This plate closes the body of a quadcopter and carries its battery. Measured from the centre of the four motors, with x aft, it rests on eight 6 mm columns at x = -102, -59, 47 and 108, y = ±18, each taking an M3 screw from above, and it holds down side covers whose outer faces lie at y = ±23. Pegs on the covers, 3.8 mm across and 1.8 mm high, rise at x = -93, -51.7 and -34, y = ±19. A 620 g battery, 44 mm wide, lies on a rubber pad of 140 x 28 mm centred at x = 9; a 20 mm strap centred at x = -3.5 passes round the battery and under the plate. Landing at 3 g presses the battery down with 18 N. Blades sweep 127 mm round (±160, ±153). The craft flies outdoors, and 5,000 plates a year are needed.

The plate must span 106 mm between the middle columns, trap the covers and let the strap pull straight. I rout it from 2 mm 7075-T6 sheet and anodise it. It is 220 x 46 mm, so its edges reach the covers' outer faces.

At the strap it narrows to 44 mm, the battery's own width, so the strap runs straight down past the plate's edge. Four windows of 27 x 18 mm lie wholly under the pad, and a fifth lies behind it; together they save about 12 g. The narrowest section, through the peg holes at x = -34, has 19.6 mm of metal. With all 18 N on the span, 18 x 106/8 = 239 N mm over 13 mm³ gives 18 MPa, so 2 mm is ample.

Column holes are 3.2 mm. Peg holes are 4.2 mm, which leaves 0.2 mm all round for six moulded pegs to find their places together.

CAD program (CadQuery, mm):

```python
"""Top plate. It narrows to the battery's width where the strap passes."""

import cadquery as cq

TOP_T = 2
M3_CLEAR = 3.2
PEG_HOLE = 4.2
BODY_HALF, NOSE_X, TAIL_X, CORNER_R = 23, -107, 113, 2.5
TOP_WINDOWS, TOP_WINDOW = (-39, -3.5, 32, 64), (27, 18)  # under the battery's pad
COLUMN_XS = (-102, -59, 47, 108)
COLUMN_Y = 18
PEG_Y = 19
NOSE_PEG = -93
BLOCK_PEGS = (-51.7, -40.3)
MIDDLE_PEG = -34
STRAP_NOTCH = (-23, 14)
BATTERY_W = 44


def both_sides(half):
    """A closed outline from its half on +y."""
    return [*half, *((x, -y) for x, y in reversed(half) if y)]


COLUMNS = [(x, s * COLUMN_Y) for x in COLUMN_XS for s in (-1, 1)]
TOP_PEGS = [(x, s * PEG_Y) for x in (NOSE_PEG, BLOCK_PEGS[0], MIDDLE_PEG) for s in (-1, 1)]
NOSE_EDGE = [(NOSE_X + 4, 8), (NOSE_X, 13), (NOSE_X, BODY_HALF)]

(front, back), neck = STRAP_NOTCH, BATTERY_W / 2
half = [*NOSE_EDGE, (front, BODY_HALF), (front + 4, neck), (back - 4, neck), (back, BODY_HALF), (TAIL_X, BODY_HALF)]

windows = (
    cq.Workplane("XY")
    .pushPoints([(x, 0) for x in TOP_WINDOWS])
    .rect(*TOP_WINDOW)
    .moveTo(95, 0)
    .rect(11, 20)
    .extrude(TOP_T)
    .edges("|Z")
    .fillet(4)
)

plate = (
    cq.Workplane("XY")
    .polyline(both_sides(half))
    .close()
    .extrude(TOP_T)
    .edges("|Z")
    .fillet(CORNER_R)
    .faces(">Z")
    .workplane(origin=(0, 0, 0))
    .pushPoints(COLUMNS)
    .hole(M3_CLEAR)
    .faces(">Z")
    .workplane(origin=(0, 0, 0))
    .pushPoints(TOP_PEGS)
    .hole(PEG_HOLE)
    .cut(windows)
)

result = plate
```
